This shell wraps the front half of a round floor robot and feels furniture. It moves back 3 mm and floats a little sideways. Datum: robot's centre on the floor, front at −y, mm.

- Springs: seats at x ±40, y −141.5, z 26; 9.5 long at rest, 6 outside, 5.2 inside.
- End stops: pads at x ±25 to ±31, z 24 to 26, faces at y −149.5.
- Middle cliff sensor: its frame stands behind the wall, x ±14.8, z 24 to 30, front at y −153.5.
- Light barriers: 5 wide slots at x ±70, y −128.5, z 33, to trip after 1.2.
- Roof: ledge at z 71 out to radius 150.3, then a wall at radius 143.5.
- Rear skirt: starts at y 12, radius 159.5.
- Infrared sensors: look out at z 49 to 54, at 0, ±37 and ±56°, behind a 1 mm sheet, 22 high, glued on.
- Closing strip: against z 21, eight 2.2 screws at radius 156, ±8, ±38, ±63 and ±88.5°.
- Rubber buffer: glued round the outside, z 29.5 to 33.5.

Worst knock: 200 N at the front. 50,000 a year.

The shape is a half ring with many small features inside, so I injection mould it in ABS, which takes knocks. The wall is 2.5 mm, from radius 157.5 to 160. It ends at y 8, so 1 mm is left before the skirt at full stroke. On top, a lip reaches in to radius 147 over the ledge. That leaves 3.5 mm to the roof's wall, or 0.5 mm when pushed.

The sheet lies in a rebate 1.3 mm deep, which keeps it just below the surface. A slot behind it lets the sensors see out. Inside are eight screw lugs, two spring seats with spigots, and two flags whose tips stand 1.2 mm short of the barriers' middle. Two ribs end 3 mm ahead of the pads. Each touches 6 × 2 mm, so the whole knock would give 200 / 24 = 8.3 MPa there.

Between the pads, 50 mm apart, the wall can't carry the knock alone: 200 × 50 / 4 = 2500 N mm on the 13.5 × 2.5 mm below the sheet would be about 180 MPa, and ABS yields near 40. But the cliff sensor's frame stands 1 mm behind the pushed wall and catches it. Bending that far costs 6 × 2300 × 2.5 × 1 / 50² = 14 MPa, so the wall holds as long as that gap stays at 1 mm and the frame holds too. That is still open: with a section modulus of 14 mm³, the bending takes only 4 × 14 × 14 / 50 = 16 N, so the other 184 N land on the frame, which is there to hold a sensor and not as a stop. Before the moulds are cut, the chassis must be checked for 184 N on that frame, and the frame stiffened if it gives.

The model, in build123d:

```python
"""Bumper."""

from math import acos, atan2, cos, degrees, hypot, radians, sin, tan
from build123d import *

def step(at, length, angle):
    """The point that lies `length` from `at` in the direction `angle`."""
    return at[0] + length * cos(radians(angle)), at[1] + length * sin(radians(angle))


def on_rim(r, angle):
    """The point at radius r, `angle` round from the front."""
    return step((0, 0), r, angle - 90)


def pair(*points):
    """The points of the right side, each with its twin on the left."""
    return [(s * x, y) for x, y in points for s in SIDES]


SIDES = (-1, 1)
DRAFT = 0.7
SHUT_OFF = 3  # lean of the edges along which the halves of a mould shut on each other
SMALL_PILOT = 1.8
BODY_R = 160
RIM = 26
FLANGE_Z = 24
BUMPER_END, BUMPER_IN, BUMPER_TRAVEL = 8, 157.5, 3
LEDGE_Z = 69
BUMPER_Z = 21
STRIP_SCREWS = pair(*[on_rim(156, a) for a in (8, 38, 63, 88.5)])
BAND_Z = 34.5
BAND_H = 22
BAND_R = 158.7
BAND_ANGLE = 86
BUMPER_STOP = (25, 31, -149.5)  # pads that take a knock at the end of the stroke
BUMPER_SPRING_X, BUMPER_SEATS = 40, (-141.5, -151)
BARRIER_AT = (70, -128.5)
BARRIER_TRIP = 1.2


def outline(*corners):
    """A sketch through corners (x, y) or (x, y, radius)."""
    points, runs = [Vector(*c[:2]) for c in corners], []
    for k, c in enumerate(corners):
        p, a, b = points[k], (points[k - 1] - points[k]).normalized(), (points[(k + 1) % len(points)] - points[k]).normalized()
        if len(c) > 2 and c[2]:
            half = radians(a.get_angle(b)) / 2
            runs.append([p + a * (c[2] / tan(half)), p + (a + b).normalized() * (c[2] / sin(half) - c[2]), p + b * (c[2] / tan(half))])
        else:
            runs.append([p])
    edges = []
    for run, following in zip(runs, runs[1:] + runs[:1]):
        edges += [Edge.make_three_point_arc(*run)] if len(run) == 3 else []
        edges += [Edge.make_line(run[-1], following[0])] if (run[-1] - following[0]).length > 1e-6 else []
    face = Face(Wire(edges))
    return face if face.normal_at().Z > 0 else -face


def rect(x0, x1, y0, y1, r=0):
    x0, x1 = sorted((x0, x1))
    return outline((x0, y0, r), (x1, y0, r), (x1, y1, r), (x0, y1, r))


def around(at, w, h, r=0):
    return rect(at[0] - w / 2, at[0] + w / 2, at[1] - h / 2, at[1] + h / 2, r)


def disc(at, r):
    return Face(Wire.make_circle(r, Plane((*at, 0))))


def link(a, ra, b, rb):
    """Two circles and the tangents between them."""
    way = degrees(atan2(b[1] - a[1], b[0] - a[0]))
    off = degrees(acos((ra - rb) / hypot(b[0] - a[0], b[1] - a[1])))
    a0, a1, b0, b1 = step(a, ra, way + off), step(a, ra, way - off), step(b, rb, way - off), step(b, rb, way + off)
    return Face(Wire([Edge.make_three_point_arc(a0, step(a, -ra, way), a1), Edge.make_line(a1, b0),
                      Edge.make_three_point_arc(b0, step(b, rb, way), b1), Edge.make_line(b1, a0)]))


def prism(sketch, z0, z1, draft=DRAFT):
    """The sketch, true at z0, extruded to z1; it narrows on the way by the draft."""
    solid = Solid.extrude(sketch.face().moved(Location((0, 0, z0))), (0, 0, z1 - z0))
    if not draft:
        return solid
    sides = [f for f in solid.faces() if abs(f.normal_at().Z) < 0.5]
    return solid.draft(sides, Plane((0, 0, z0), z_dir=(0, 0, z1 - z0)), draft)


def slab(sketch, z0, z1):
    return prism(sketch, z0, z1, 0)


def along_y(sketch, y0, y1, draft=0):
    """A sketch in (x, z), extruded along y."""
    return prism(sketch, -y0, -y1, draft).moved(Plane.XZ.location)


def cone(at, d, z0, z1, draft=DRAFT):
    """A boss or a cored hole, of diameter d at z0; it narrows toward z1 by the draft."""
    plane = Plane((*at, z0), x_dir=(0.6, 0.8, 0), z_dir=(0, 0, z1 - z0))
    if not draft:
        return Solid.make_cylinder(d / 2, abs(z1 - z0), plane)
    return Solid.make_cone(d / 2, d / 2 - abs(z1 - z0) * tan(radians(draft)), abs(z1 - z0), plane)


def rod(at, d, z0, z1):
    return cone(at, d, z0, z1, 0)


def turned(profile, at=(0, 0), start=90, sweep=360):
    """A profile of corners (r, z) or (r, z, radius), revolved about the upright axis through `at`."""
    solid = Solid.revolve(outline(*profile).moved(Plane.XZ.location), sweep, Axis.Z)
    return solid.moved(Location((*at, 0), (0, 0, start)))


def front_arc(profile, angle):
    return turned(profile, start=-90 - angle, sweep=2 * angle)


def mirrored(solids):
    return [s.mirror(Plane.YZ) for s in solids]


def both(*solids):
    return [*solids, *mirrored(solids)]


BUMPER_TOP, LIP_R = 73.6, 147
BAND_END = on_rim(BAND_R, BAND_ANGLE)[1]


def lip_opening():
    """Inside the bumper's lip; toward its ends the edge runs out straight, so that it leans from the mould's pull."""
    return slab(link((0, 0), LIP_R, (0, 100), LIP_R + 100 * sin(radians(SHUT_OFF))), LEDGE_Z, 100)


section = [(BUMPER_IN, BUMPER_Z), (BODY_R, BUMPER_Z + 0.5), (BODY_R, 66.5, 4), (154.5, 73, 4), (LIP_R - 0.5, BUMPER_TOP), (LIP_R - 0.5, 71.6), (153.5, 71.1, 2), (BUMPER_IN, 66, 2)]
top = BAND_Z + BAND_H
with BuildPart() as bumper:
    add(front_arc(section, 90))
    add(both(along_y(outline(*section), 0, BUMPER_END, 1)))
    add(lip_opening(), mode=Mode.SUBTRACT)
    # rebate of the band, and the slot that the sensors look through
    add([front_arc([(BAND_R, BAND_Z - 0.1), (BODY_R + 1, BAND_Z - 0.7), (BODY_R + 1, top + 0.7), (BAND_R, top + 0.1)], 90) & slab(rect(-170, 170, -170, BAND_END + 0.3), 0, 80),
         front_arc([(BUMPER_IN - 1, 44.5), (BODY_R, 43.5), (BODY_R, top - 1.5), (BUMPER_IN - 1, top - 2.5)], 90) & along_y(rect(-139, 139, 0, 80), -170, -60, 1)], mode=Mode.SUBTRACT)
    inside = rod((0, 0), 2 * BUMPER_IN + 1.6, BUMPER_Z, 60)
    lugs = [(prism(link(at, 2.3, (at[0], at[1] - 40), 2.9), BUMPER_Z, BUMPER_Z + 8, 0) & along_y(rect(-170, 170, BUMPER_Z - 5, BUMPER_Z + 6.5), at[1] + 3, at[1] - 45, -1) & inside).solid() for at in STRIP_SCREWS]
    rest = along_y(disc((BUMPER_SPRING_X, RIM), 3.6), BUMPER_SEATS[1], -158, -1) & inside
    spigot = along_y(disc((BUMPER_SPRING_X, RIM), 2.4), BUMPER_SEATS[1], BUMPER_SEATS[1] + 2.5, 5)
    flag = along_y(around((BARRIER_AT[0], RIM + 7), 1.3, 5), BARRIER_AT[1] - BARRIER_TRIP, -150, -DRAFT) & inside
    stop = along_y(rect(STRIP_SCREWS[1][0], BUMPER_STOP[1], FLANGE_Z - 1, RIM + 1), BUMPER_STOP[2] - BUMPER_TRAVEL, -160, -1) & inside
    add([*lugs, *both(rest.solid(), spigot, flag.solid(), stop.solid())])
    add([rod(at, SMALL_PILOT, BUMPER_Z, BUMPER_Z + 5.8) for at in STRIP_SCREWS], mode=Mode.SUBTRACT)
    add(slab(outline((0, 0.25 - BODY_R), (-0.5, -0.25 - BODY_R), (0.5, -0.25 - BODY_R)), BUMPER_Z, 29.5), mode=Mode.SUBTRACT)  # centre mark

result = bumper.part
```
